Every small outrunner motor on our drone needs a top that joins its magnet ring, shaft and propeller. It spins at up to 26,000 rpm, so runout matters more than anything else.

Heights from the shaft flange's upper face:

- Shaft: 1.98 mm collar, 1.8 mm long, standing on a 2.4 mm flange; bonded.
- Magnet ring: 13.8 mm outside, 12.83 mm bore, its upper end at 0.9 mm; bonded.
- Windings: end 0.3 mm below the datum and stand still.
- Propeller: two M1.4 screws, 4.6 mm either side of the axis, whose tips reach down to the datum. Each clamps a steel bush with a flange 3.25 mm across and 0.3 mm thick. The flange's upper face lies at 1.8 mm.
- Each bush is pulled outward with 54 N by its blade.

The motor runs in open air. Quantity: 400,000 a year.

Runout settles the process. The cap is turned from 6061-T6 bar, with rim, spigot and bore cut in one chucking, so magnet ring and shaft share an axis. A die casting would need the same three faces machined afterwards.

The cap is 1.8 mm thick, the full length of the shaft's collar, and ends level with the flange, clear of the windings. A 12.8 mm spigot, 0.9 mm deep, centres the magnet ring, with 0.015 mm a side for adhesive.

The blades' pull should not bend the small screws. Each bush flange therefore sits in a 3.3 mm counterbore, 0.3 mm deep. Less the 0.1 mm bevel on the flange's edge, this bears 54 N / (3.25 x 0.2 mm) = 83 MPa, well within the alloy. Below it 1.5 mm of M1.4 thread remains, five turns. The thinnest place is the seat's bevelled outer lip: 0.15 mm at the top and 0.45 mm at its foot, where the pull shears it with 54 N / (3.25 x 0.45 mm) = 37 MPa. Two 1.6 mm holes go through on the other diameter.

The model, in FreeCAD:

```python
"""Bell cap."""

import FreeCAD as App
import Part
from FreeCAD import Vector

SCREW_D = 1.4
BELL_D = 13.8
BELL_TOP_Z = 13.7
BELL_CAP_Z = 11.9
BELL_RIM_Z = 12.8
BELL_BORE = 12.8
BELL_HOLE_D, BELL_HOLE_R = 1.6, 4.2
COLLAR_D = 2
HUB_PIN_R = 4.6
BUSH_FLANGE_T = 0.3
BUSH_SEAT_D = 3.3

rim, top = BELL_RIM_Z - BELL_CAP_Z, BELL_TOP_Z - BELL_CAP_Z
profile = [(COLLAR_D / 2, 0), (BELL_BORE / 2 - 0.15, 0), (BELL_BORE / 2, 0.15), (BELL_BORE / 2, rim), (BELL_D / 2, rim), (BELL_D / 2, top - 0.5),
           (BELL_D / 2 - 0.5, top), (COLLAR_D / 2, top), (COLLAR_D / 2, 0)]
face = Part.Face(Part.makePolygon([Vector(x, 0, z) for x, z in profile]))
cap = face.revolve(Vector(0, 0, 0), Vector(0, 0, 1), 360)

holes = []
for side in (1, -1):
    holes.append(Part.makeCylinder(BELL_HOLE_D / 2, top + 2, Vector(0, side * BELL_HOLE_R, -1)))
    # tapped for the blade screws, with seats for the bushes
    holes.append(Part.makeCylinder(SCREW_D / 2, top + 2, Vector(side * HUB_PIN_R, 0, -1)))
    holes.append(Part.makeCylinder(BUSH_SEAT_D / 2, BUSH_FLANGE_T + 1, Vector(side * HUB_PIN_R, 0, top - BUSH_FLANGE_T)))
for hole in holes:
    cap = cap.cut(hole)

result = cap.removeSplitter()
Part.show(result)
```
